Three of these hold a gear motor's mounting plate parallel to a machine's side plate, and their accuracy sets the mesh of the gears between the plates. Both plates are 8 mm thick with reamed 11 mm holes on a 58 mm radius about the motor's axis, at 90°, 180° and 270° from the mating gear, their facing sides are 38 mm apart, and a 1 mm guard sheet with 11.3 mm holes is to be held against the motor plate; a pinion of 42 mm tip radius turns inside the ring. The motor weighs 14.5 kg, hangs 200 mm beyond its plate and reacts up to 69 N m, while the gear teeth push its pinion sideways with up to 1.8 kN; 1200 are needed a year.

The holes are accurate, so the spacer should locate in them instead of leaving that to screws. Each end has a 10.98 mm spigot, 0.02 mm under the hole.

The body between the shoulders is 16 mm in diameter and 37 mm long; the guard sheet makes up the 38. On that side the spigot is 7 mm long, to pass the sheet and still enter the plate by 6. Both spigots end 2 mm short of the plates' outer faces, so a bolt clamps the plates and not the spigots.

An 8.2 mm bore takes one M8 bolt right through. The middle of the three holes lies 58 / 3 = 19 mm from the motor's axis, away from the mating gear, so the 1.73 kN of the push that acts square to the line of centres adds to the torque about it: 69 + 1.73 × 19 = 102 N m. That puts 102 × 0.061 / (2 × 0.061² + 0.039²) = 700 N across each of the two spacers beside the pinion, and the push itself another 600 N; at their angle these make up to 1.2 kN. The hanging motor adds 142 N × (0.2 + 0.008 + 0.038) m = 35 N m at the side plate, which the clamped shoulders carry.

The body clears the pinion by 8 mm. It is turned from 6061 bar, parted off and finished from the other end.

CAD program (CadQuery, mm):

```python
"""Motor spacer. Its spigots sit in reamed holes of both plates, and so fix the gears' centre distance."""

import cadquery as cq

LEAD_IN = 0.5
HEAD_X = 395
SIDE_T = 8
INNER_X = HEAD_X - SIDE_T
MOTOR_PLATE_X = -349
SPACER_D = 16
SPACER_SPIGOT = 11
SPACER_BORE = 8.2
GEAR_GUARD_T = 1


def spin(*profile):
    """A body turned about z from points (diameter, z)."""
    return cq.Workplane("XZ").polyline([(d / 2, z) for d, z in profile]).close().revolve(360, (0, 0, 0), (0, 1, 0))


MOTOR_SPACER_L = MOTOR_PLATE_X + INNER_X - GEAR_GUARD_T

spigot, low, high = SPACER_SPIGOT - 0.02, -6, MOTOR_SPACER_L + GEAR_GUARD_T + 6
spacer = spin((SPACER_BORE, low), (spigot - 1, low), (spigot, low + LEAD_IN), (spigot, 0), (SPACER_D, 0), (SPACER_D, MOTOR_SPACER_L),
              (spigot, MOTOR_SPACER_L), (spigot, high - LEAD_IN), (spigot - 1, high), (SPACER_BORE, high))

result = spacer
```
